A robotic mower's battery pack stands in a pocket and is held down by a flat steel strap that runs lengthwise along the middle of its top. We need the piece between the two, so that the pack can't rattle while mowing or in a courier's van. The pack's top is 136 x 40 mm, the strap is 22 mm wide, and the gap between them is 2.5 mm. Pack heights vary a little, since the cells are only shrink-wrapped. The pack weighs 740 g, and its lead leaves the top beside the strap, 54 mm along from the middle. It's dry in there. 8,000 a year.

The piece has to fill a 2.5 mm gap that isn't always 2.5 mm, so it must be soft and start out thicker. Foam 3.5 mm thick is squeezed by 1 mm, or 29 percent, and still touches a pack that is almost 1 mm short.

It is 20 mm wide, which leaves 1 mm of strap on each side for placing it by hand. Its 80 mm length spreads the force over 1,600 mm² of pack and ends 14 mm before the middle of the lead. A plain rectangle with 3 mm corners is die-cut from sheet in one stroke, and the rounded corners are slower to peel.

The model, in CadQuery:

```python
"""Battery pad."""

import cadquery as cq

PAD_L, PAD_W, PAD_R, PAD_T = 80, 20, 3, 3.5  # foam, as it is before the strap squeezes it

pad = (
    cq.Workplane("XY")
    .box(PAD_L, PAD_W, PAD_T, centered=(True, True, False))
    .edges("|Z")
    .fillet(PAD_R)
)

result = pad
```
